A small spring in a fibre cleaver's head presses the blade on the glass with about 0.3 N. The part wanted closes the spring's bore, backs the spring and trims its force. Depths are from the top of the head.

- The bore has a 6.1 mm recess to 1.2 mm, an M6 x 0.5 thread from there to 5.5 mm, and is 5.5 mm in diameter below.
- The spring, 3 mm outside, needs a flat backing at about 7.6 mm. Its rate is 0.09 N/mm, and the force should be adjustable in steps finer than 0.05 N.
- An M2 set screw comes in from the side at 5.8 mm and locks the setting. It must not spoil the thread.
- Users remove the part with a small flat screwdriver to change the blade. Nothing should stand above the head.
- Hands are damp; 8,000 a year.

The fine thread does the trimming: one turn moves the spring's backing 0.5 mm and changes the force by 0.5 x 0.09 = 0.045 N, so part turns give finer steps.

Below 2.5 mm of thread comes a plain nose, 5 mm in diameter and 3.5 mm long. Its flat end backs the spring at 7.6 mm depth. The nose spans depths of about 4.1 to 7.6 mm, so the set screw at 5.8 mm bears on smooth metal and leaves the thread alone.

The screw is 7.1 mm long and, at the nominal setting, sits 0.5 mm below the top of the head. A full turn out, which takes 0.045 N off the spring, brings it about flush; backed out further, it would stand proud. With 0.4 mm more thread, it would sit only 0.1 mm below the top and stand 0.4 mm proud after that turn, and nothing should stand above the head. Its 5.4 mm head fits the recess and the thread's 5.5 mm bore, has a rounded edge and carries a slot 1.2 mm wide and 0.8 mm deep. Both ends of the thread are chamfered by 0.3 mm.

Stainless 303 turns and threads well and needs no coating against sweat. The screw is turned from bar, and the slot is milled.

The part in CadQuery (millimetres):

```python
"""Top screw, slot up: z = 0 at the nose's flat end, nominally 7.6 mm below the top of the cleaver's head."""

import cadquery as cq

top_screw_l, top_head_d, top_head_h, top_head_r, top_slot_w, top_slot_depth = 7.1, 5.4, 1.1, 0.8, 1.2, 0.8
top_thread = 6
top_nose_d = 5
top_nose_l = 3.5

thread = (
    cq.Workplane("XY", origin=(0, 0, top_nose_l))
    .circle(top_thread / 2)
    .extrude(top_screw_l - top_head_h - top_nose_l)
    .edges("%CIRCLE")
    .chamfer((top_thread - top_head_d) / 2)
)

nose = cq.Workplane("XY").circle(top_nose_d / 2).extrude(top_nose_l)

head = (
    cq.Workplane("XY", origin=(0, 0, top_screw_l - top_head_h))
    .circle(top_head_d / 2)
    .extrude(top_head_h)
    .faces(">Z")
    .edges()
    .fillet(top_head_r)
)

slot = cq.Workplane("XY", origin=(0, 0, top_screw_l - top_slot_depth)).box(
    top_thread, top_slot_w, top_slot_depth, centered=(True, True, False)
)

result = thread.union(nose).union(head).cut(slot)
```
